Link between a welding robot's shoulder and elbow; 1,200 a year, and light. Datum: shoulder axis; x forward, z up, y left of the robot's middle.

- Shoulder gear: Ø168, face at y −147. M10 threads in groups at 30°, 150° and 270°: five on radius 68, 16° apart, one on radius 50. Grease port (x −37, z −33.5), Ø10 pin (0, 68). A hard steel plate, Ø162 and 3 mm thick, lies under the screw heads.
- Elbow gear at z 760: Ø130, face at y −109. M12 threads on radius 46 at 0°, ±35°, 180° and 180 ± 35°, with Ø24 washers under the screw heads. Port (0, 788), pin (0, 714).
- A 35 mm conduit runs up the link's outer side and swings out rearward near the shoulder.
- Crash tubes: Ø32 at (66, 176) facing forward and (−36, 206) facing back, y −135, 42 kN; Ø18 at z 640, y −94.5, facing both ways from x 37 and 14, 16 kN.

Peaks: 2,690 N m at the shoulder, 1,020 at the elbow, 2,000 bending sideways or twisting. In a swivel runaway, which a 42 kN crash tube in the base stops, about 4,500 sideways at mid-arm and 5,500 at z 205, or 4,500 twisting when the arm is upright and the forearm level. Spatter, 0 to 45 °C.

Sideways bending and twist govern here, in a link that must be light and also hold a conduit. I sand-cast it in A356-T6 with cores, because only a closed box resists twist well.

The core leaves a space 109 mm wide and 25 mm deep, with 12 mm walls on its inner and outer sides and 14 mm in front and behind. Towards the elbow the front wall thins to 8 mm. Outside it lies an open channel, 38 mm deep, for the 35 mm conduit, with four threads for a lid. Mid-arm the section modulus is about 45,000 mm³, so 2,000 N m gives 44 MPa, and a runaway's 4,500 N m gives 100 MPa. At the box's lower end, where the section is much the same, its 5,500 N m gives 122 MPa. Its twist puts 41 MPa of shear in the 12 mm walls, where T6 bears about 95. T6 yields at about 165 MPa, so the section holds; as cast, it would not.

Near the shoulder the rear flank is cut away for the conduit. It sweeps out of the hub on a 50 mm radius, since this neck bends to and fro. It needs an endurance test.

Both gear seats are 3 mm deep registers on 20 mm thick hubs, milled in one set-up so that the axes stay parallel. Two ribs on the inner side carry the crash tubes; the shoulder's is blended in with 7 mm fillets.

The part in CadQuery (millimetres):

```python
"""Lower arm."""

import math
import cadquery as cq

ARM_L = 760
MIDDLE = (0, 0)
ARM_TOP = (0, ARM_L)
STOCK = 3  # on cast faces that are machined
LEAD = 0.5  # lead-in chamfer of seats
PITCH = {3: 0.5, 4: 0.7, 5: 0.8, 6: 1, 8: 1.25, 10: 1.5, 12: 1.75, 16: 2}
CLEAR = {3: 3.4, 4: 4.5, 5: 5.5, 6: 6.6, 8: 9, 10: 11, 12: 13.5, 16: 18}
PLANES = {"X": "YZ", "Y": "XZ", "Z": "XY"}


def polar(r, angle, centre=MIDDLE):
    return centre[0] + r * math.cos(math.radians(angle)), centre[1] + r * math.sin(math.radians(angle))


def grid(us, vs):
    return [(u, v) for u in us for v in vs]


def shifted(points, centre):
    return [(u + centre[0], v + centre[1]) for u, v in points]


def oblong(u0, u1, v0, v1, r=0):
    return [(u0, v0, r), (u1, v0, r), (u1, v1, r), (u0, v1, r)]


def sign(way):
    return -1 if way[0] == "-" else 1


def spot(way, point, level):
    u, v = point
    return {"X": (level, u, v), "Y": (u, level, v), "Z": (u, v, level)}[way[-1]]


def at(way, point, level, turn=0):
    """The place whose z points that way."""
    plane = cq.Plane(spot(way, point, level), spot(way, (1, 0), 0), spot(way, MIDDLE, sign(way)))
    return cq.Location(plane) * cq.Location((0, 0, 0), (0, 0, 1), turn)


SEAL_DEPTH = 1.15
# pin: the dowel that clocks the carrier, so that its port meets the link's
BIG_GEAR = dict(
    carrier=168, face=76, port=polar(50, 222), pin=(0, 68),
    out_holes=[polar(r, group + a) for group in (30, 150, 270) for r, a in ((68, -32), (68, -16), (68, 0), (68, 16), (68, 32), (50, 0))],
)
SMALL_GEAR = dict(
    carrier=130, face=49, port=(0, 28), pin=(0, -46),
    out_holes=[polar(46, group + a) for group in (0, 180) for a in (-35, 0, 35)],
)
CONDUIT_D = 35
ELBOW_TUBE_D = 18
CARRIER_PIN = (10, 20)


def port_seat(way, port, face):
    return holes(way, [port], face, SEAL_DEPTH, 9, "counterbore")


def pin_holes(way, points, face, pin):
    return holes(way, points, face, pin[1] / 2 + 1, pin[0], "ream")


def zero_mark(way, point, face):
    """One of two dots that stand in line across a joint at its zero"""
    return holes(way, [point], face, 0.6, 2, "blind")


def tube_tap(seat, depth=10, kind="tap"):
    return holes("+Z", [MIDDLE], 0, depth, 5, kind, seat)


def saddle_holes(seat, d, depth=8, kind="tap"):
    return holes("+Z", grid([0], [-d / 2 - 9, d / 2 + 9]), 0, depth, 5, kind, seat)


SHOULDER_FACE = -71
ARM_OUT, ARM_IN, ARM_WEB, ARM_FRONT, ARM_REAR = -250, -163, -212, 95, -42
SHOULDER_STOP_Y, FRONT_STOP, REAR_STOP, SHOULDER_RIB_HALF = -135, (66, 176), (-36, 206), 18
SHOULDER_STOPS = [at(way, (SHOULDER_STOP_Y, z), x) for way, (x, z) in (("+X", FRONT_STOP), ("-X", REAR_STOP))]
SHOULDER_RIB = [(x, z + s * SHOULDER_RIB_HALF, 2) for (x, z), s in ((FRONT_STOP, -1), (FRONT_STOP, 1), (REAR_STOP, 1), (REAR_STOP, -1))]
ELBOW_FACE = -60
HUB_FACE, TOP_FACE, HUB_T = SHOULDER_FACE - BIG_GEAR["face"], ELBOW_FACE - SMALL_GEAR["face"], 20
HUB_BACK, TOP_BACK = HUB_FACE - HUB_T, TOP_FACE - HUB_T
ARM_SIDE = [(117, 0), (ARM_FRONT, 200, 400), (ARM_FRONT, 560, 600), (76, 838, 76), (-90, 838, 80), (-72, 690, 200), (ARM_REAR, 560, 250), (ARM_REAR, 205, 60),
            (-60, 165, 14), (-60, 139, 8), (-54, 125, 20), (-66, 96, 30), (-100, 0)]
ARM_EDGE = [(-176, 0), (ARM_OUT, 145, 12), (ARM_OUT, 533, 20), (-180, 690, 200), (-136, 845), (-106, 845), (-106, 680, 40), (ARM_IN, 520, 200), (ARM_IN, 170, 90), (-112, 85), (-112, 0)]
ARM_HUB = [(0, -104), (240, -104, 2), (238, -160, 14), (218, -181, 6), (0, -181)]
ARM_CHANNEL = [(96, 0), (85, 200, 400), (85, 560, 600), (77, 684), (-60, 684), (-32, 560, 250), (-32, 200, 60), (-46, 160), (-30, 100), (-60, 0)]
ARM_FLOOR = [(-167, -10), (-167, 85, 40), (ARM_WEB, 165, 40), (ARM_WEB, 530, 100), (-168, 700), (-270, 700), (-270, -10)]
ARM_CUTAWAY = [(-181, -10), (-181, 124, 50), (-260, 146), (-260, -10)]  # in the rear flank; it sweeps out of the hub's face, as the swivel bends the neck to and fro
ARM_CORE = [(-175, 205, 10), (-200, 205, 10), (-200, 528, 90), (-168, 650, 10), (-130, 650, 10), (-175, 522, 210)]  # a closed box takes the swivel's twist
ARM_WALL, CORE_PRINT_D, OUTER_PRINTS, INNER_PRINTS = 14, 36, grid([26], [250, 400]), grid([26], [325, 575])
TOP_POCKET = [(76, 696, 8), (67, 829, 68), (-80, 829, 70), (-64, 696, 8)]
GUARD_TAPS = [(-28, 212), (78, 196), (78, 505), (-28, 493)]
HUB_HOLES = BIG_GEAR["out_holes"]
TOP_HOLES = shifted(SMALL_GEAR["out_holes"], ARM_TOP)
HUB_PORT, TOP_PORT = BIG_GEAR["port"], shifted([SMALL_GEAR["port"]], ARM_TOP)[0]
HUB_PIN, TOP_PIN = BIG_GEAR["pin"], shifted([SMALL_GEAR["pin"]], ARM_TOP)[0]
ARM_SADDLES = [at("-Y", (34, 330), ARM_WEB, 90), at("-Y", (28, 470), ARM_WEB, 90)]
STOP_RIB, STOP_RIB_Y, STOP_RIB_Z, LUG_Y = (14, 37), -85, ARM_L - 120, -103.5  # on the arm's inner side, with a tube for each end of the elbow's travel
ELBOW_STOP = at("+X", (LUG_Y + ELBOW_TUBE_D / 2, STOP_RIB_Z), STOP_RIB[1])
BRACE_SEAT, BRACE_PAD = at("+X", (-174, 245), ARM_FRONT + 10), oblong(-10, 10, -21, 21, 3)  # for the shipping brace
ARM_EARTH = (-14, 440)  # on a bare spot
CLIP_TAP = (27, 806)  # for a hose clip


def corners(outline):
    """Each corner (u, v, radius) of a closed outline as the start, middle and end of its arc."""
    arcs = []
    for k, (u, v, *r) in enumerate(outline):
        here = cq.Vector(u, v)
        back, on = ((cq.Vector(*outline[j % len(outline)][:2]) - here).normalized() for j in (k - 1, k + 1))
        half, radius = math.acos(max(-1, back.dot(on))) / 2, sum(r)
        leg = radius / math.tan(half)
        middle = here + (back + on).normalized() * (radius / math.sin(half) - radius) if radius else here
        arcs.append([(p.x, p.y) for p in (here + back * leg, middle, here + on * leg)])
    return arcs


def sketch(way, outline, level):
    arcs = corners(outline)
    here = arcs[0][0]
    wire = cq.Workplane(PLANES[way], origin=spot(way, MIDDLE, level)).moveTo(*here)
    for start, middle, end in arcs:
        if math.dist(here, start) > 1e-6:
            wire = wire.lineTo(*start)
        if math.dist(start, end) > 1e-6:
            wire = wire.threePointArc(middle, end)
        here = end
    return wire.close()


def prism(way, outline, start, end, edge=0):
    """Extrudes an outline between two levels; edge rounds both ends."""
    height = start - end if way == "Y" else end - start  # the XZ plane faces -Y
    solid = sketch(way, outline, start).extrude(height)
    if edge:
        solid = solid.faces("|" + way).edges().fillet(edge)
    return solid


def spun(way, points, profile, frame=cq.Location()):
    """Revolves a profile of (diameter, level, corner radius) about each point."""
    solid = sketch("Y", [(d / 2, *rest) for d, *rest in profile], 0).revolve(360, (0, 0, 0), (0, 1, 0)).val()
    return cq.Workplane(obj=cq.Compound.makeCompound([solid.moved(frame * at(way[-1], p, 0)) for p in points]))


def rods(way, points, d, start, end):
    return spun(way, points, [(0, start), (d, start), (d, end), (0, end)])


def seat(centre, d, floor):  # Seats over 100 are circle-milled and gauged, not bored
    top = floor + STOCK
    return spun("Y", [centre], [(0, top), (d + 2 * LEAD, top), (d, top - LEAD), (d, floor), (0, floor)])


def drilled(d, depth, kind):
    """The drill of a hole, and how deep its full diameter goes."""
    if kind == "tap":
        return d - PITCH[d], depth + 3 * PITCH[d]
    return (d - 0.2, depth + 1) if kind == "ream" else (d, depth)


def holes(way, points, top, depth, d, kind="through", frame=cq.Location()):
    drill, deep = drilled(d, depth, kind)
    if kind == "tap":
        end = [(d, depth), (drill, depth), (drill, deep), (0, deep + 0.18 * drill)]
    elif kind == "ream":
        end = [(d, deep), (drill, deep), (0, deep + 0.18 * drill)]
    elif kind == "blind":
        end = [(d, deep), (0, deep + 0.3 * d)]
    else:
        end = [(d, depth), (0, depth)]
    return spun(way, points, [(w, top - sign(way) * down) for w, down in [(0, 0), (d, 0), *end]], frame)


channel = (
    prism("Y", ARM_CHANNEL, -280, -100)
    .intersect(prism("X", ARM_FLOOR, -130, 130))
    .cut(rods("Y", GUARD_TAPS, 20, -280, -100))
)

core = (
    prism("X", ARM_CORE, ARM_REAR + ARM_WALL, ARM_FRONT - ARM_WALL, edge=6)
    .union(rods("Y", OUTER_PRINTS, CORE_PRINT_D, ARM_OUT, -190))
    .union(rods("Y", INNER_PRINTS, CORE_PRINT_D, -176, -100))
)

# the seam along which the shoulder rib meets the arm
rib_seam = cq.selectors.BoxSelector(
    (REAR_STOP[0] - 1, ARM_IN - 1, FRONT_STOP[1] - SHOULDER_RIB_HALF - 1),
    (FRONT_STOP[0] + 1, ARM_IN + 15, REAR_STOP[1] + SHOULDER_RIB_HALF + 1),
    boundingbox=True,
)
rear, front = STOP_RIB
stop_rib = [(rear, STOP_RIB_Y), (front, STOP_RIB_Y), (front, -109, 14), (front + 20, -134), (rear - 20, -134), (rear, -109, 14)]

arm = (
    prism("Y", ARM_SIDE, -260, -100)
    .intersect(prism("X", ARM_EDGE, -130, 130))
    .edges("not (|X or |Y)").fillet(4)
    .cut(prism("X", ARM_CUTAWAY, -130, 0))  # lets the conduit swing out
    .union(spun("Y", [MIDDLE], ARM_HUB))
    .union(cq.Workplane(obj=prism("Z", BRACE_PAD, -16, 0).val().moved(BRACE_SEAT)))
    .union(prism("Y", SHOULDER_RIB, ARM_IN - 6, SHOULDER_STOP_Y + SHOULDER_RIB_HALF, edge=1.5))
    .edges(rib_seam).fillet(7)
    .union(prism("Z", stop_rib, STOP_RIB_Z - 25, STOP_RIB_Z + 21))
    .cut(channel)
    .cut(core)
    .cut(spun("Y", [MIDDLE], [(0, -260), (200, -260), (194, -167, 8), (0, -167)]))
    .union(rods("Y", [MIDDLE], 160, -169, -160))  # stock under the screw heads
    .cut(spun("Y", [MIDDLE], [(0, -100), (208, -100), (204, HUB_FACE + STOCK, 4), (0, HUB_FACE + STOCK)]))
    .cut(prism("Y", TOP_POCKET, -220, TOP_BACK - 2, edge=4))
    .cut(prism("X", oblong(ARM_IN - 8, -140, 500, 530, 8), 86, 110))  # notch in the front edge
)

ARM_CUTS = [
    seat(MIDDLE, BIG_GEAR["carrier"], HUB_FACE),
    seat(ARM_TOP, SMALL_GEAR["carrier"], TOP_FACE),
    rods("Y", [MIDDLE], 164, HUB_BACK - 2, HUB_BACK),
    rods("Y", [ARM_TOP], 118, TOP_BACK - 2, TOP_BACK),
    holes("-Y", HUB_HOLES, HUB_BACK, HUB_T, CLEAR[10]),
    holes("-Y", TOP_HOLES, TOP_BACK, HUB_T, CLEAR[12]),
    holes("-Y", GUARD_TAPS, ARM_OUT, 14, 6, "tap"),
    holes("-Y", [HUB_PORT], HUB_BACK, HUB_T, 6, "tap through"),
    holes("-Y", [TOP_PORT], TOP_BACK, HUB_T, 6, "tap through"),
    port_seat("+Y", HUB_PORT, HUB_FACE),
    port_seat("+Y", TOP_PORT, TOP_FACE),
]
ARM_JIG = [
    *[tube_tap(stop) for stop in SHOULDER_STOPS],
    tube_tap(ELBOW_STOP, STOP_RIB[1] - STOP_RIB[0], "tap through"),
    holes("+Z", grid([0], [-12, 12]), 0, 9, 5, "tap", BRACE_SEAT),
    pin_holes("+Y", [HUB_PIN], HUB_FACE, CARRIER_PIN),
    pin_holes("+Y", [TOP_PIN], TOP_FACE, CARRIER_PIN),
    *[saddle_holes(saddle, CONDUIT_D, 12, "tap through") for saddle in ARM_SADDLES],
    holes("-Y", [ARM_EARTH], ARM_WEB, 12, 5, "tap through"),
    holes("-Y", [CLIP_TAP], TOP_BACK, 10, 6, "tap"),
    zero_mark("+X", (-109, 0), 120),
    zero_mark("+Z", (0, -114), 838),
]
for tool in ARM_CUTS + ARM_JIG:
    arm = arm.cut(tool)

result = arm
```
